Link a linear actuator to the carriage that it moves, without forcing the carriage sideways or up and down on its rails. Quantity: one a year.

Datum is the end face of the actuator's threaded rod. A coupling on that rod has a 10 mm bore that reaches 19 mm beyond the face, with two M5 set screws, a quarter turn apart, 12 mm from the face. On the carriage is an aluminium block with a T-slot, open at the top and the bottom: a pocket 6.05 mm long and 17 wide, whose far wall lies 79.05 mm from the datum, and in front of it a wall 6 mm thick with a slot 7 mm wide.

The drive pushes and pulls with 600 N, and with 1,000 N if it stalls. Fore-aft play should stay under 0.1 mm. The rod may be fitted in any turned position.

The link must be stiff lengthwise and loose across. It is a plain rod, 79.05 long, turned from stainless 303 bright bar to 9.95 so that it slips into the coupling. In push it butts straight on the actuator's end face, so no screw carries that load.

At the other end a head 6 long sits in the pocket with 0.05 mm of play. Behind it a neck, 6 across and 8 long, passes the 6 mm wall with room to spare. In the 7 mm slot it can shift half a millimetre each way, and up and down freely. At stall the neck sees 1,000/28.3 = 35 MPa, and the head bears on the slot's edges with about 70 MPa, which aluminium takes.

A groove 5 wide and 9 across receives both set screws in any turned position, and keeps their marks below the bore's surface.

The part in build123d (millimetres):

```python
"""Push rod. The face of its head lies at z = 0."""

from build123d import *

NUT = {5: (8, 4.7), 6: (10, 5.2), 10: (16, 8.4), 14: (21, 7)}  # ISO 4032, M14 ISO 4035: across flats, height
LEAD = 0.5  # lead-in chamfer of every fit
ACT_ROD, ACT_OUT = 14, 25  # the actuator's rod, and how far out its jam nut stands at mid-stroke
ACT_THREAD = 14
JAM_H = NUT[ACT_ROD][1]
ACT_TIP = ACT_OUT + JAM_H + ACT_THREAD
TIBIA_Y = -5  # the carriage's zero at mid-stroke; places on the carriage are taken from it
CARRIAGE_FRONT = -145
SLIDE_Y = -283
COUPLING_SCREW = 26
PUSH_NOSE = 20
PUSH_D, PUSH_PLAY = 10, 0.05
PUSH_GROOVE = (9, 5)  # takes both set screws, however the rod is turned
PUSH_HEAD, PUSH_NECK = 6, (6, 8)  # the rod's head floats in a T-slot of the block
TEE_WALL = 6
TEE_Y = TEE_WALL + PUSH_HEAD + PUSH_PLAY - PUSH_NOSE
PUSH_L = TIBIA_Y + CARRIAGE_FRONT + TEE_Y - (SLIDE_Y + ACT_TIP)  # it butts on the actuator's rod
PUSH_GROOVE_Z = PUSH_L + ACT_THREAD - COUPLING_SCREW
SIDES = (-1, 1)


def turned(*profile):
    """Revolves a half section (radius, z) about z."""
    with BuildSketch(Plane.XZ) as half:
        Polygon(*profile, align=None)
    revolve(half.sketch, Axis.Z)


r, neck, root = (PUSH_D - PUSH_PLAY) / 2, PUSH_NECK[0] / 2, PUSH_HEAD + PUSH_NECK[1]
floor, (low, high) = PUSH_GROOVE[0] / 2, (PUSH_GROOVE_Z + s * PUSH_GROOVE[1] / 2 for s in SIDES)
with BuildPart() as rod:
    turned((0, 0), (r - LEAD, 0), (r, LEAD), (r, PUSH_HEAD), (neck, PUSH_HEAD), (neck, root), (r, root),
           (r, low), (floor, low), (floor, high), (r, high), (r, PUSH_L - LEAD), (r - LEAD, PUSH_L), (0, PUSH_L))

result = rod.part
```
